- Body-side half of a drone arm's folding joint; 1,800 a year.
- Datum: joint face on the arm's axis.
- Arm tube: carbon, 40 mm outside, ending 15 mm inboard. It has an M3 cross hole 54 mm inboard, on the hinge side.
- Hinge: vertical coiled spring pin, 5 x 20 mm, in the plane of the face, 18 mm beside the axis. It must stay fixed in this half and turn in the other, whose hole is 5.02 mm, with about 2 N m of friction.
- The other half has a 10 mm wide middle knuckle on the pin and, opposite, a tongue 8 mm wide and 5 mm long. It swings 122° and must stop against this half.
- A hand-turned collar locks the joint: M52 x 2 thread 11 to 25 mm inboard, then a 49.2 mm bore. It pulls with 1.4 kN.
- Bending at the face: 45 N m at full thrust.
- Two 4.5 mm leads and one of 2 mm pass through and flex. Outdoors.

Nearly everything here is round about the arm, so I turn it from 6061-T6 and mill only the hinge details.

The tube is bonded into a 40.2 mm socket, 47 mm deep. Its wall is 1.9 mm, and 45 N m gives about 18 MPa there even if the tube takes nothing. The external thread runs from 12 to 24 mm inboard, inside the collar's own, and a 49 mm spigot guides the collar's bore.

Two knuckles, 4.9 mm wide, stand either side of a 10.2 mm gap. Their 4.98 mm holes grip the spring pin, so it turns only in the other half. The floor of the gap, 11.7 mm deep, is the fold's stop. The tongue's slot is 8.1 mm wide, for 0.1 mm of play.

The leads pass through a 25 mm bore with mouths rounded to 2 mm. But the gap and the tongue's slot cut through the rounding at the face, and milling leaves their edges in the bore sharp, also on the hinge side, toward which the leads bend. So it does the inner edges of the knuckles' ends, which stand there 5 mm outboard of the face. I therefore have all these edges rounded to 0.5 mm by hand, with a fine burr and an abrasive brush, before anodising, so that folding doesn't cut the leads. This is a note on the drawing, since the program shows the edges as milled.

CAD program (CadQuery, mm):

```python
"""Inner fitting. z runs outboard along the arm from the joint's face, x points down, and the hinge is toward +y."""

import cadquery as cq

SOCKET_D, SOCKET_FLOOR, FOLD_BORE, FOLD_MOUTH = 40.2, 15, 25, 2  # the cable way's mouths are rounded
INNER_L = 62
INNER_D = 44
SPIGOT_D = 49
THREAD_D = 52
THREAD_FROM = -24
THREAD_TO = -12
PIN_Y = 18
PIN_L = 20
PIN_HELD = 4.98
KNUCKLE_OUT, KNUCKLE_MID, KNUCKLE_TOP = 5, 5, PIN_L / 2
KNUCKLE_ROOM = 11.7
TONGUE_W = 8
FOLD_PLAY = 0.1
INNER_SCREW = -54


def round_mouths(fitting):
    return fitting.edges("%CIRCLE").filter(lambda edge: abs(edge.radius() - FOLD_BORE / 2) < 0.01).fillet(FOLD_MOUTH)


def inner_fitting_profile():
    """Outside and inside, as (radius, z) from the tube's end to the knuckles."""
    r, t, s, mouth = INNER_D / 2, THREAD_D / 2, SPIGOT_D / 2, FOLD_BORE / 2 + FOLD_MOUTH + 0.2
    return ([(r - 0.5, -INNER_L), (r, -INNER_L + 0.5), (r, THREAD_FROM), (t - 1.3, THREAD_FROM), (t, THREAD_FROM + 1.3), (t, THREAD_TO - 1.5), (s, THREAD_TO), (s, KNUCKLE_OUT - 0.5), (s - 0.5, KNUCKLE_OUT)],
            [(SOCKET_D / 2 + 0.5, -INNER_L), (SOCKET_D / 2, -INNER_L + 0.5), (SOCKET_D / 2, -SOCKET_FLOOR), (FOLD_BORE / 2, -SOCKET_FLOOR), (FOLD_BORE / 2, 0), (mouth, 0), (mouth, KNUCKLE_OUT)])


def make_inner_fitting():
    # Shown as milled. The edges of gap and slot in the bore, and the inner edges of the knuckles' ends, are then rounded to 0.5 mm by hand, for the leads
    outside, inside = inner_fitting_profile()
    gap, knuckle_y = KNUCKLE_MID + FOLD_PLAY, PIN_Y - KNUCKLE_OUT
    fitting = cq.Workplane("XZ").polyline(outside + inside[::-1]).close().revolve(360, (0, 0, 0), (0, 1, 0))
    fitting = round_mouths(fitting)

    knuckles = (
        cq.Workplane("XY")
        .pushPoints([(s * (gap + KNUCKLE_TOP) / 2, knuckle_y + 10) for s in (1, -1)])
        .rect(KNUCKLE_TOP - gap, 20)
        .extrude(KNUCKLE_OUT)
    )
    face = cq.Workplane("XY").circle(THREAD_D / 2).extrude(KNUCKLE_OUT).cut(knuckles)

    # flats at the pin's ends, and the tongue's slot
    flats = (
        cq.Workplane("XY")
        .pushPoints([(s * (KNUCKLE_TOP + 10), knuckle_y + 10) for s in (1, -1)])
        .rect(20, 20)
        .extrude(-(KNUCKLE_OUT + 0.5))
        .edges("|Z")
        .fillet(2.6)
    )
    slot = cq.Workplane("XY").center(0, -18).rect(TONGUE_W + FOLD_PLAY, 20).extrude(-(KNUCKLE_OUT + 0.5))

    room = cq.Workplane("XY").center(0, 18).rect(2 * gap, 20).extrude(-KNUCKLE_ROOM)
    pin = cq.Workplane("YZ", origin=(-KNUCKLE_TOP, PIN_Y, 0)).circle(PIN_HELD / 2).extrude(2 * KNUCKLE_TOP)
    screw = cq.Workplane("XZ", origin=(0, INNER_D / 2 + 1, INNER_SCREW)).circle(3 / 2).extrude(4)
    return fitting.cut(face).cut(flats).cut(slot).cut(room).cut(pin).cut(screw)


result = make_inner_fitting()
```
